This is the knob on top of a pipette's plunger. Finger and thumb turn it to set the volume, against up to 33 N mm, and the thumb presses it through a cap with up to 45 N.

Take the stem's flat shoulder as zero. Above it the stem carries a hexagon 5 mm high, 7.05 mm across flats at its foot and 6.95 mm at its top. An M2.5 stud comes up through the middle and ends at 8.5. A standard M2.5 nut, 5 mm across flats and 2 mm thick, must clamp the knob down. The cap has an 18 mm brim and a skirt 15.8 mm across and 3.5 mm long, with a 16.4 mm snap bead 2.5 mm below the brim. It is hollow, 13.6 mm wide inside the skirt, and across the middle 7.6 mm the hollow reaches 0.9 mm above the brim's underside. It must hide the nut. Expect ethanol wipes and 20,000 pieces a year.

Turning needs grip and pressing needs a solid seat, so torque goes through a hexagon socket and thrust through the flat underside. Acetal moulds accurately and lets the cap's bead snap in without cracking.

At 19.3 mm diameter, 33 N mm takes only 3.4 N at the fingertips. The widest point lies 4.3 mm up. The mould parts there, and 32 small flutes run upward from it so they release with the upper half.

The socket is 5 mm deep and 7.08 mm across flats at its mouth, and narrows with the stem's hexagon, 0.03 mm wider than it all the way up. A 1.2 mm web above it takes the nut, whose top then lies at 8.2 mm, just under the 8.3 mm rim. The stud stands 0.2 mm above the rim, which leaves 0.7 mm to the roof of the cap's hollow. A ring-shaped hollow round the hub keeps the walls even and makes room for the cap's skirt. Its groove opens to 16.4 mm, centred 2.5 mm below the rim.

CAD program (OpenSCAD, mm):

```openscad
// Knob.

$fn = 96;

DRAFT = 0.6;
bead = 0.3;
knob_d = 19.3;
knob_h = 8.3;
knob_waist = 4.3;
knob_flutes = 32;
knob_bore = 15.8;
knob_hub_h = 6.2;
cap_skirt = 3.5;
stem_hex = 7;
stem_hex_h = 5;
rod_thread = 2.5;

eps = 0.01;
curve_steps = 8;
r = knob_d / 2;
groove = knob_h - cap_skirt + 1;

// Points of a cubic Bezier curve, without its first point.
function bezier(a, b, c, d) = [
    for (i = [1 : curve_steps])
        let (t = i / curve_steps, u = 1 - t)
            u * u * u * a + 3 * u * u * t * b + 3 * u * t * t * c + t * t * t * d
];

// An outline of (diameter, height) corners, to revolve about Z.
module outline(corners) {
    polygon([for (c = corners) [c[0] / 2, c[1]]]);
}

module body_profile() {
    top = [r - 0.6, knob_h];
    waist = [r, knob_waist];
    low = [r - 0.6, 1.2];
    foot = [r - 2.6, 0];
    polygon(concat(
        [[0, 0], [0, knob_h], top],
        bezier(top, [r - 0.2462, 7.1205], [r - 0.0182, 5.8152], waist),
        bezier(waist, [r - 0.0180, 2.7978], [r - 0.0987, 1.9665], low),
        bezier(low, [r - 0.9703, 0.6338], [r - 1.5702, 0.1030], foot)
    ));
}

module cavity_profile() {
    outline([
        [0, knob_hub_h],
        [stem_hex + 3.3, knob_hub_h],
        [stem_hex + 3.5, 1.6],
        [knob_bore - 0.6, 1.6],
        [knob_bore, groove - 1],
        [knob_bore + 2 * bead, groove - 0.3],
        [knob_bore + 2 * bead, groove + 0.3],
        [knob_bore, groove + 0.6],
        [knob_bore + 0.05, knob_h],
        [knob_bore + 0.05, knob_h + eps],
        [0, knob_h + eps]
    ]);
}

// Hexagonal socket, open at z = 0 and narrowing upwards by the draft.
module hex_socket(flats, h) {
    translate([0, 0, -eps])
        cylinder(
            h = h + eps,
            d1 = (flats + 2 * eps * tan(DRAFT)) / cos(30),
            d2 = (flats - 2 * h * tan(DRAFT)) / cos(30),
            $fn = 6
        );
}

module knob() {
    difference() {
        rotate_extrude()
            difference() {
                body_profile();
                cavity_profile();
            }
        hex_socket(stem_hex + 0.08, stem_hex_h);
        translate([0, 0, -1])
            cylinder(h = knob_h + 2, r = rod_thread / 2 + 0.1);
        for (i = [0 : knob_flutes - 1])
            rotate([0, 0, i * 360 / knob_flutes])
                translate([r - 0.15, 0, knob_waist + 0.1])
                    cylinder(h = knob_h - knob_waist, r1 = 0.35, r2 = 0.6, $fn = 24);
    }
}

knob();
```
